When a robot's forearm overruns its upper limit, the crank that drives it comes down on a urethane buffer, and a support is needed to hold that buffer at the right height above the turret's deck. The buffer is 50 mm in diameter with an M10 stud 15 mm long, and its underside must sit 58 mm above the deck, which has an M12 thread 20 mm deep directly below. The crank lands squarely, 450 mm from its axis, with up to 15,000 N·m behind it, or 33 kN straight down; 400 supports are needed a year, and they must go in and out with hand tools.

The load is pure compression, so a plain round column does the job. It is turned from C45 bar and blackened.

The body is Ø50, the same as the buffer, so the urethane is backed over its whole face. It stands 58 mm high. Under 33 kN, the ring that rests on the deck sees about 18 MPa.

The M12 stud is part of the same piece and reaches 18 mm into the 20 mm thread. An undercut beneath the shoulder lets the column seat flat, so the thread does not carry the blow. The top is tapped M10, 18 mm deep, for the buffer's 15 mm stud.

A Ø10 cross hole, 18 mm up, takes a tommy bar for tightening. Even through that hole, about 1,460 mm² remains, and the stress is 23 MPa.

The part in FreeCAD (millimetres):

```python
"""Stop post."""

import math
import FreeCAD as App
import Part
from FreeCAD import Vector

PITCH = {3: 0.5, 4: 0.7, 5: 0.8, 6: 1, 8: 1.25, 10: 1.5, 12: 1.75, 16: 2, 20: 2.5, 24: 3}
TAP_DRILL = {3: 2.5, 4: 3.3, 5: 4.2, 6: 5, 8: 6.8, 10: 8.5, 12: 10.2, 16: 14, 20: 17.5, 24: 21}
STOP_POST_H = 58


def turned(*corners):
    """A round piece about Z from its half section: corners (radius, z)."""
    points = [Vector(r, 0, z) for r, z in corners]
    face = Part.Face(Part.makePolygon(points + points[:1]))
    solid = face.revolve(Vector(0, 0, 0), Vector(0, 0, 1), 360)
    if solid.Volume < 0:
        solid.reverse()
    return solid


def tapped(size, depth):
    """A blind tapped hole under a place; the drill runs three pitches further."""
    r, floor = TAP_DRILL[size] / 2, depth + 3 * PITCH[size]
    return turned((0, 0), (size / 2, 0), (size / 2, -depth), (r, -depth), (r, -floor), (0, -floor - r * math.tan(math.radians(20))))


def drilled(d, depth, place, way, above=0.0):
    """A plain hole going into the piece from a place, along way."""
    return Part.makeCylinder(d / 2, depth + above, place - way * above, way)


STOP_POST = [(5, -18), (6, -17), (6, -3), (4.7, -3), (4.7, 0), (25, 0), (25, STOP_POST_H - 0.5), (24.5, STOP_POST_H)]
STOP_POST_BAR = Vector(25, 0, 18), 10, 50  # a hole for a tommy bar

part = turned(*STOP_POST, (0, STOP_POST_H), (0, -18))
part = part.cut(tapped(10, 18).translated(Vector(0, 0, STOP_POST_H)))

# the bar hole goes right through, with 1 mm to spare at each end
place, d, depth = STOP_POST_BAR
part = part.cut(drilled(d, depth + 1, place, Vector(-1, 0, 0), above=1))

result = part
Part.show(result)
```
